Please design the anticlockwise propeller (seen from above) for a 38 g toy quadcopter with four rotors. Two go on each aircraft, 400,000 a year.

It sits on a plain motor shaft, 0.8 mm in diameter, that stands 5.2 mm out of the motor's 6 mm end face. Take that face as datum. The cage round it leaves a radius of 17.2 mm. A screw boss below reaches in to radius 15.8 and up to 1.1 mm. The guard above begins at 10.4 mm over the shaft and comes down to 8 mm at a radius of 16 mm.

In hover it has to lift 9.5 g at about 32,000 rpm, on no more than 0.46 mN·m. At full throttle the motor reaches about 40,000 rpm. It will hit walls and carpets, and the user must be able to pull it off and press on a new one by hand.

Crashes call for a blade that bends and springs back, so it is moulded in polypropylene. At a 32 mm diameter the tips keep over 1 mm from the cage.

Three blades, 6.7 mm at their widest as seen from above, are set at about 20° two thirds of the way out and 10° at the tip. The raised edge leads. Measured along the axis, they are 0.85 mm thick in the middle and 0.7 mm at the edges.

The bore is 0.75 mm for the 0.8 mm shaft, so the press fit alone holds it. It is 4.6 mm deep: the shaft bottoms there and leaves 0.6 mm between hub and motor. The 6 mm hub is cored from below round a 2.2 mm boss, which saves weight. Its tip stays solid and may sink a little. Its top ends 1.6 mm below the guard.

Lift and torque are estimates until a propeller has run on a balance.

CAD program (CadQuery, mm):

```python
"""Propeller CCW."""

import math
import cadquery as cq

DRAFT = 0.75
LEAN = math.tan(math.radians(DRAFT))
PROP_R = 16
HUB_D = 6
HUB_H = 8.2
HUB_SKIRT = 5
BORE_D, BORE_L, BORE_BOSS_D = 0.75, 4.6, 2.2  # pressed on the motor's 0.8 shaft
BLADE_T, BLADE_EDGE, CAMBER = 0.85, 0.7, 0.25
TRAIL_Y, TIP_CORNER = -2, 0.9
LEAD_EDGE = [(PROP_R, 1.9), (6.2, 5.1), (1.5, 2.2)]
BLADE_ROWS = [(1, 0.6, 3.4, 4.7), (6.2, 1.1, 5.2, 4.7), (11.3, 1.7, 3.9, 3.9), (16.5, 2.3, 2.3, 3.1)]


def blade_sheet(above, below):
    """The twisted, cambered sheet of one blade; above and below: its faces off the camber line, at the edges and in the middle."""
    sections = []
    for x, trail_z, lead_y, lead_z in BLADE_ROWS:
        trail_y = TRAIL_Y - 0.3
        mid_y, mid_z = (trail_y + lead_y) / 2, (trail_z + lead_z) / 2 + CAMBER
        section = (
            cq.Workplane("YZ", origin=(x, 0, 0))
            .moveTo(trail_y, trail_z + above[0])
            .threePointArc((mid_y, mid_z + above[1]), (lead_y, lead_z + above[0]))
            .lineTo(lead_y, lead_z + below[0])
            .threePointArc((mid_y, mid_z + below[1]), (trail_y, trail_z + below[0]))
            .close()
        )
        sections.append(section.val())
    return cq.Workplane(obj=cq.Solid.makeLoft(sections))


def blade_plan():
    return (
        cq.Workplane("XY", origin=(0, 0, -2))
        .polyline([(LEAD_EDGE[-1][0], TRAIL_Y), (PROP_R, TRAIL_Y), *LEAD_EDGE])
        .close()
        .extrude(HUB_H + 2)
        .edges("|Z").edges(">X").fillet(TIP_CORNER)
        .edges("|Z").edges(">Y").fillet(4)
    )


def hub_room():
    """The cored underside of the hub, round the boss, and the bore."""
    skirt, boss, bore = HUB_D / 2 - 0.8, BORE_BOSS_D / 2, BORE_D / 2
    return (
        cq.Workplane("XZ")
        .polyline([(0, -1), (skirt, -1), (skirt, 0), (skirt - 0.07, HUB_SKIRT), (boss + 0.07, HUB_SKIRT), (boss, 0), (bore + 0.2, 0), (bore, 0.3), (bore, BORE_L), (0, BORE_L)])
        .close()
        .revolve(360, (0, 0, 0), (0, 1, 0))
    )


def make_propeller_ccw():
    """Three blades on a bullet hub; it turns anticlockwise seen from above.
    z = 0 is the underside of the hub, 0.6 above the motor's end face."""
    blade = blade_sheet((BLADE_EDGE / 2, BLADE_T / 2), (-BLADE_EDGE / 2, -BLADE_T / 2)).intersect(blade_plan())
    shoulder = HUB_D / 2 - HUB_SKIRT * LEAN
    part = (
        cq.Workplane("XZ")
        .moveTo(0, 0)
        .lineTo(HUB_D / 2, 0)
        .lineTo(shoulder, HUB_SKIRT + 0.2)
        .spline([(0, HUB_H)], tangents=[(-LEAN, 1), (-1, 0)], includeCurrent=True)
        .close()
        .revolve(360, (0, 0, 0), (0, 1, 0))
        .rotate((0, 0, 0), (0, 0, 1), -50)
    )
    for angle in (0, 120, 240):
        part = part.union(blade.rotate((0, 0, 0), (0, 0, 1), angle))
    return part.cut(hub_room())


result = make_propeller_ccw()
```
